- Top cover of a small quadcopter that must stay under 250 g. It protects the electronics and carries a satellite antenna that needs a clear view of the sky.
- Datum: the craft's centre line; z = 0 at the seam with the lower shell, whose rim is a rounded square, 72.8 mm across and 82.4 mm over its corners.
- Four 1.7 mm tapping screws come up through the seam, 32.3 mm out on the square's axes, and reach z = 3.4.
- Four arms, 13 mm wide, leave at the corners with their tops at z = 6.3. Their hinge forks reach z = 9.5 and 38.3 mm out.
- A circuit board 50 mm across has its top at z = 12, with plugs 3 mm higher.
- The antenna unit is bonded under the roof: 25 mm square on top, 30 mm below, 7.9 mm deep, turned by 45 degrees.
- Rotor tips pass 44 mm from the centre at the corners, above z = 22.
- Dry weather, -10 to 40 °C; 2,000 a year.

Metal or carbon over the antenna would block it, so the shell is PC-ABS, which also takes knocks. Mass decides the wall: 1.1 mm, injection moulded in a two-plate tool and gated at the rim.

The outline follows the lower shell's, 73 mm across. Its walls stand nearly upright to z = 15.5, which clears the forks and the board, then slope in to a roof at z = 29.2. That keeps the upper part well clear of the rotor tips. The raised flat on top is a diamond, so the antenna unit fits beneath it when turned by 45 degrees.

Four bosses about 4 mm across take the screws, in holes 5.5 mm deep. A thin rib ties each one to the wall. At the corners the rim is notched for the arms. Each notch is wider at the bottom, so the shell drops over all four arms without catching, though that leaves a gap of more than 1 mm there. Small shoulders stand above the notches.

The part in CadQuery (millimetres):

```python
"""Upper shell. Heights count from the craft's feet: the seam, z = 0 in the brief, lies at z = 30 here."""

import math
import cadquery as cq

SKIN = 1.1
SKIN_ROOT_R = 0.3
MINI_BOSS_D = 3.6
MINI_PILOT = 1.35
SHELL_Z = 30
CREASE_Z = 45.5
PLATEAU_Z = 57.3
CROWN_Z = 59.2
BODY_PLAN = (36.5, 41.3)
PLATEAU_PLAN = (28.8, 24.3)
SHELL_SCREW_R = 32.3
ARM_TOP = 36.3
ARM_W = 13


def polar(r, angle):
    return r * math.cos(math.radians(angle)), r * math.sin(math.radians(angle))


def ring_of(tool, start=0, count=4):
    """Copies of a tool, turned about the z axis."""
    return tool.newObject(
        [tool.rotate((0, 0, 0), (0, 0, 1), start + 360 * k / count).val() for k in range(count)]
    )


def plan(axes, diagonals, z):
    """A rounded square at height z, by its radius on the axes and on the diagonals."""
    wave = (axes - diagonals) / 2
    second = 4 * wave ** 2 / (axes + diagonals)
    radius = lambda a: (axes + diagonals) / 2 + wave * math.cos(math.radians(4 * a)) + second * (math.cos(math.radians(8 * a)) - 1)
    points = [cq.Vector(*polar(radius(a), a), z) for a in range(15, 375, 10)]
    return cq.Wire.assembleEdges([cq.Edge.makeSpline(points, periodic=True)])


def blend(*rows, by=0, ruled=True):
    """Lofts through rows of (z, radius on the axes, radius on the diagonals), drawn in by a wall."""
    return cq.Workplane(obj=cq.Solid.makeLoft([plan(a - by, d - by, z) for z, a, d in rows], ruled))


def shell_form(by=0):
    """The upper shell as a solid, drawn in by a wall."""
    (a, d), top = BODY_PLAN, PLATEAU_Z - 1.9 * by
    crease = (CREASE_Z - 0.4 * by, a - 0.2, d - 0.2)
    form = blend((SHELL_Z, a, d), crease, by=by).union(
        blend(
            crease,
            (49 - 0.7 * by, 33.3, 35.2),
            (53 - 1.1 * by, 30.6, 29.2),
            (top, PLATEAU_PLAN[0] + 0.7 * by, PLATEAU_PLAN[1] + 1.3 * by),
            by=by,
            ruled=False,
        )
    )
    if by:
        return form.union(blend((top, 24, 20), (CROWN_Z - by, 20.4, 16.9), by=by))
    return form.cut(blend((top - 0.9, 25.6, 21.4), (top, 26, 21.8))).union(
        blend((top - 0.9, 24.4, 20.3), (CROWN_Z - 1, 23, 19.1), (CROWN_Z, 20.4, 16.9))
    )


def shoulder(x0, x1, width, start, end, draft):
    """A drafted block with its two outer corners rounded."""
    profile = cq.Sketch().rect(x1 - x0, width).vertices(">X").fillet(1.2)
    return (
        cq.Workplane("XY", origin=((x0 + x1) / 2, 0, start))
        .placeSketch(profile)
        .extrude(end - start, taper=draft)
    )


def arm_notch():
    half = [(ARM_W / 2 + 2, SHELL_Z - 1), (ARM_W / 2 + 0.6, SHELL_Z + 1.6), (ARM_W / 2 + 0.3, ARM_TOP + 0.2)]
    return (
        cq.Workplane("YZ", origin=(36, 0, 0))
        .polyline(half + [(-x, y) for x, y in half[::-1]])
        .close()
        .extrude(9)
        .edges("|X")
        .edges(">>Z[1]")
        .fillet(3)
    )


def at_boss_root(edge):
    """Whether an edge lies where a screw boss or its rib meets the skin or each other."""
    middle = edge.Center()
    near, far = sorted((abs(middle.x), abs(middle.y)))
    return middle.z > SHELL_Z + 2 and near < MINI_BOSS_D and far > SHELL_SCREW_R - MINI_BOSS_D


# the groove around the crown has rounded floor corners
part = (
    shell_form()
    .edges()
    .filter(lambda e: abs(e.Center().z - (PLATEAU_Z - 0.9)) < 0.01)
    .fillet(SKIN_ROOT_R)
)

# shoulders over the arm roots
part = part.union(ring_of(shoulder(39.4, 42.3, 13, ARM_TOP, 40.8, 2), 45))
part = part.union(ring_of(shoulder(39, 42.1, 12.2, 40.8, 41.6, 40), 45))

# the room inside, less the screw bosses and their ribs
boss = (
    cq.Workplane("XY", origin=(SHELL_SCREW_R, 0, 52))
    .circle((MINI_BOSS_D + 0.4) / 2)
    .extrude(SHELL_Z - 52, taper=0.5)
)
rib = (
    cq.Workplane("XY", origin=((SHELL_SCREW_R + 38) / 2, 0, 50))
    .rect(38 - SHELL_SCREW_R, 1.3)
    .extrude(SHELL_Z + 1 - 50, taper=0.5)
)
room = (
    shell_form(SKIN)
    .edges()
    .filter(lambda e: e.IsClosed() and e.Center().z > SHELL_Z + 1)
    .fillet(1)
    .cut(ring_of(boss))
    .cut(ring_of(rib))
)
part = part.cut(room).edges().filter(at_boss_root).fillet(SKIN_ROOT_R)

part = part.cut(ring_of(arm_notch(), 45))

pilots = (
    cq.Workplane("XY", origin=(0, 0, SHELL_Z))
    .polarArray(SHELL_SCREW_R, 0, 360, 4)
    .circle(MINI_PILOT / 2)
    .extrude(5.5)
)
part = part.cut(pilots)

result = part
```
